Behind the base of a tilting X-ray table, ten cables have to climb from floor level to a point from which they hang free to the moving table. This part is the flat front wall of their channel, and the channel's edge strips follow its outline. Measured from the channel's entry on the floor plate (x towards the table's foot end, z up), the cables come from x −255, z 55 and must leave, pointing down, near a clamp at x −136, z 479. With the table upright, a bracket stands at z 420 from x 214 outwards. Laid in layers between the strips they are up to 35 mm deep, and two are high-voltage cables that may not bend under 60 mm radius. Only cable weight acts on it. The wall can be touched and is wiped clean; 150 are needed a year.

The wall has to lead the cables round a hairpin, up past the bracket and over a crest, so its outline is the route itself: a ribbon 54 mm wide. It runs out along the floor, turns through a 135 mm outer radius, leans back as it rises, and turns down over two 110 mm corners. High-voltage cables laid near the outer edge keep about 100 mm there, well over their 60.

The lean matters at z 420. The outer edge is at x 162 there, which leaves 52 mm, measured level, to the bracket of the upright table.

With only cable weight to carry, 2 mm S235 is enough, and the edge strips stiffen it once welded on. Laser cutting gives the whole curve in one flat piece without a tool. The cut edges are broken by 0.3 mm because hands reach them.

The part in FreeCAD (millimetres):

```python
"""Loop cheek. The origin is on the floor under the tabletop's middle; the channel's entry lies at x 330, z 20 from it."""

import math

import FreeCAD as App
import Part
from FreeCAD import Vector

Y = Vector(0, 1, 0)
SHEET = 2
EDGE_BREAK = 0.3                                            # on the cut edges of sheet that a hand meets
LOOP_Y, LOOP_DEPTH = (900, 1000), 54
LOOP_CREST, LOOP_FALL = (250, 596), 240                     # the corner where the channel turns down, and its direction from there in degrees; the cables hang from its end
LOOP_PATH = [(330, 20), (815, 20, 135), (372, LOOP_CREST[1], 110), (*LOOP_CREST, 110)]
LOOP_MOUTH = 90


def polar(centre, radius, angle):
    return (centre[0] + radius * math.cos(math.radians(angle)), centre[1] + radius * math.sin(math.radians(angle)))


def turns(corners, closed):
    """For each corner (x, z, radius): its point, the ways in and out, and its radius."""
    points = [Vector(c[0], LOOP_Y[0], c[1]) for c in corners]
    for k, p in enumerate(points):
        before = (p - points[k - 1]).normalize()
        after = (points[(k + 1) % len(points)] - p).normalize()
        if not closed and k == 0:
            before = after
        elif not closed and k == len(points) - 1:
            after = before
        yield p, before, after, corners[k][2] if len(corners[k]) > 2 else 0


def inset(corners, by):
    """The same open path, moved to its left, the side it bends towards."""
    moved = []
    for p, before, after, radius in turns(corners, False):
        q = p + (before.cross(Y) + after.cross(Y)) * (by / (1 + before.dot(after)))
        moved.append((q.x, q.z, max(radius - by, 0)))
    return moved


def outline(corners):
    """A face from corners (x, z) or (x, z, radius)."""
    bends = []
    for p, before, after, radius in turns(corners, True):
        if radius:
            half = before.getAngle(after) / 2
            reach = radius * math.tan(half)
            middle = p + (after - before).normalize() * (radius * (1 / math.cos(half) - 1))
            bends.append((p - before * reach, middle, p + after * reach))
        else:
            bends.append((p,))
    edges = []
    for bend, following in zip(bends, bends[1:] + bends[:1]):
        if len(bend) == 3:
            edges.append(Part.Arc(*bend).toShape())
        edges.append(Part.LineSegment(bend[-1], following[0]).toShape())
    return Part.Face(Part.Wire(edges))


def folded(path, thickness):
    """A ribbon along a path: one edge follows the path, and the metal lies to its left."""
    return outline([*path, *inset(path, thickness)[::-1]]).extrude(Y * SHEET)


def break_edges(part):
    """Chamfers the cut edges along both faces of a sheet piece."""
    middle = LOOP_Y[0] + SHEET / 2
    edges = [e for e in part.Edges if abs(e.CenterOfMass.y - middle) > SHEET / 4]
    return part.makeChamfer(EDGE_BREAK, edges)


def loop_path(reach):
    return [*LOOP_PATH, polar(LOOP_CREST, reach, LOOP_FALL)]


brushed = True

part = folded(loop_path(LOOP_MOUTH), LOOP_DEPTH)
if brushed:
    part = break_edges(part)

result = part
Part.show(result)
```
